Job: protect the tip of a quadcopter's arm and the motor on it, and serve as one of four landing feet. Yearly need: 6,000.

Measure from the motor shaft's axis and the arm's underside; the arm's root lies toward −x. The arm is 5 mm thick. Its tip is symmetrical, with outline corners at (−17, 5), (−5, 12.2), (3, 10.2), (20.5, 12), (14, 5) and (27, 0), all rounded.

Four M3 x 10 button screws, heads 5.7 mm across, come up from below on a 16 mm circle at 45°. They need 3 mm of thread in the motor's foot above the arm, and their clamp must not slacken. One more screw, head 4.7 mm across, sits in the shaft's lower end, within a 9 mm hole through the arm, and must be able to come out downward. 

Elsewhere under the craft, screw heads hang 3.65 mm below the arms. Wires leave the motor along the arm's top toward the root.

A crash can bring 30 J onto one tip. Wet grass and dust are normal.

Knocks call for something that yields and springs back, so the guard is TPU. At 6,000 a year it is injection moulded, with 1° of draft.

A 2.4 mm floor lies under the arm, and a wall about 2 to 3 mm thick follows the tip's outline up to the arm's top face. The wall stops toward the root, where the shank and wires pass. The pocket has 0.1 mm of play at its floor and a lead-in at its mouth. It can't swallow 30 J, but it spreads the blow.

Screws on soft plastic would loosen as it creeps. The four holes are therefore 4.42 mm, to grip bought steel spacers of 3.2 x 4.5 x 2 mm, and the heads clamp on steel. With 2 mm of spacer and 5 mm of arm, 3 mm of screw is left for the motor.

The skid is a cone from 25 down to 12.5 mm, ending 8 mm under the arm, so the screw heads elsewhere stay 4.35 mm off the floor. A central hole of 6.4 mm drains the pocket and lets the shaft's screw out.

The part in CadQuery (millimetres):

```python
"""Arm guard. Wraps the arm's tip; z = 0 is the arm's underside."""

from math import cos, radians, sin, tan
import cadquery as cq

ARM_T = 5
ARM_Z = 8                                   # the skids' height under the arms
LEAD_IN = 0.4
ARM_REACH = 91
SHANK_HALF = 5
MOTOR_PCD = 16                              # 16 mm motor foot, 4 x M3
ARM_TIP = [(-17, SHANK_HALF, 10), (-5, 12.2, 4), (3, 10.2, 10), (20.5, 12, 0.8), (14, 5, 1.4), (27, 0, 0.8)]
GUARD_OUTLINE = [(-15.5, 6, 2), (-11.5, 11, 3), (-8.5, 12.3, 2), (-4.5, 15.6, 2.5), (3, 13.2, 8), (25.5, 15.6, 3.2), (18.8, 6.6, 0.6), (33, 0, 3)]
GUARD_FLOOR, GUARD_WALL_FROM, GUARD_PLAY, GUARD_EDGE, GUARD_DRAFT = 2.4, -8.5, 0.1, 1, 1
SKID_TOP_D, SKID_FOOT_D, SKID_BORE = 25, 12.5, 6.2
SKID_HOLE = 6.4                             # drains the pocket, and passes the shaft's screw
MOTOR_SCREW_SEAT = 2
BUSH_D, BUSH_GRIP = 4.5, 0.08               # steel bushes take the screws' clamp through the soft floor
MOTOR_D = 31
DOWN = cq.Vector(0, 0, -1)


def shape(plane, corners):
    """A closed wire on a plane through corners (x, y, radius)."""
    points, bends = [cq.Vector(x, y) for x, y, _ in corners], []
    for k, (p, (_, _, r)) in enumerate(zip(points, corners)):
        if not r:
            bends.append((p,))
            continue
        back, on = (points[k - 1] - p).normalized(), (points[(k + 1) % len(points)] - p).normalized()
        half = back.getAngle(on) / 2
        bends.append((p + back * (r / tan(half)), p + (back + on).normalized() * (r / sin(half) - r), p + on * (r / tan(half))))
    at = bends[-1][-1]
    wire = cq.Workplane(plane).moveTo(at.x, at.y)
    for bend in bends:
        if (bend[0] - at).Length > 1e-6:
            wire = wire.lineTo(bend[0].x, bend[0].y)
        if len(bend) == 3:
            wire = wire.threePointArc((bend[1].x, bend[1].y), (bend[2].x, bend[2].y))
        at = bend[-1]
    return wire.close()


def both_flanks(half):
    """The corners of a half outline and their images across y = 0, counterclockwise."""
    return half[::-1] + [(x, -y, r) for x, y, r in half if y]


MOTOR_HOLES = [(MOTOR_PCD / 2 * cos(radians(a)), MOTOR_PCD / 2 * sin(radians(a))) for a in (45, 135, 225, 315)]

tip, lean = both_flanks([(-MOTOR_D, SHANK_HALF, 0), *ARM_TIP]), tan(radians(GUARD_DRAFT))
guard = (
    shape(cq.Plane((0, 0, -GUARD_FLOOR)), both_flanks(GUARD_OUTLINE))
    .extrude(GUARD_FLOOR + ARM_T, taper=GUARD_DRAFT)
    .faces(">Z").edges().fillet(GUARD_EDGE)
)
arm_top = cq.Plane((0, 0, ARM_T), (1, 0, 0), (0, 0, -1))
for play, depth, taper in ((GUARD_PLAY + ARM_T * lean, ARM_T, GUARD_DRAFT), (GUARD_PLAY + LEAD_IN, 2 * LEAD_IN, 25)):
    guard = guard.cut(shape(arm_top, tip).offset2D(play).extrude(depth, taper=taper))
guard = guard.cut(
    cq.Workplane("XZ")
    .polyline([(GUARD_WALL_FROM, 0), (GUARD_WALL_FROM + 2.5, ARM_T), (-ARM_REACH, ARM_T), (-ARM_REACH, 0)])
    .close()
    .extrude(MOTOR_D, both=True)
)
guard = guard.union(
    cq.Workplane(obj=cq.Solid.makeCone(SKID_FOOT_D / 2, SKID_TOP_D / 2, ARM_Z - GUARD_FLOOR, cq.Vector(0, 0, -ARM_Z)))
)
guard = guard.cut(
    cq.Workplane(obj=cq.Solid.makeCone(SKID_HOLE / 2, SKID_HOLE / 2 + ARM_Z * lean, ARM_Z, cq.Vector(0, 0, 0), DOWN))
)
guard = guard.cut(
    cq.Workplane("XY", origin=(0, 0, -ARM_Z))
    .pushPoints(MOTOR_HOLES)
    .circle((BUSH_D - BUSH_GRIP) / 2)
    .extrude(ARM_Z + ARM_T)
)
for x, y in MOTOR_HOLES:
    bore = cq.Solid.makeCone(SKID_BORE / 2, SKID_BORE / 2 + ARM_Z * lean, ARM_Z, cq.Vector(x, y, -MOTOR_SCREW_SEAT), DOWN)
    guard = guard.cut(cq.Workplane(obj=bore))

result = guard
```
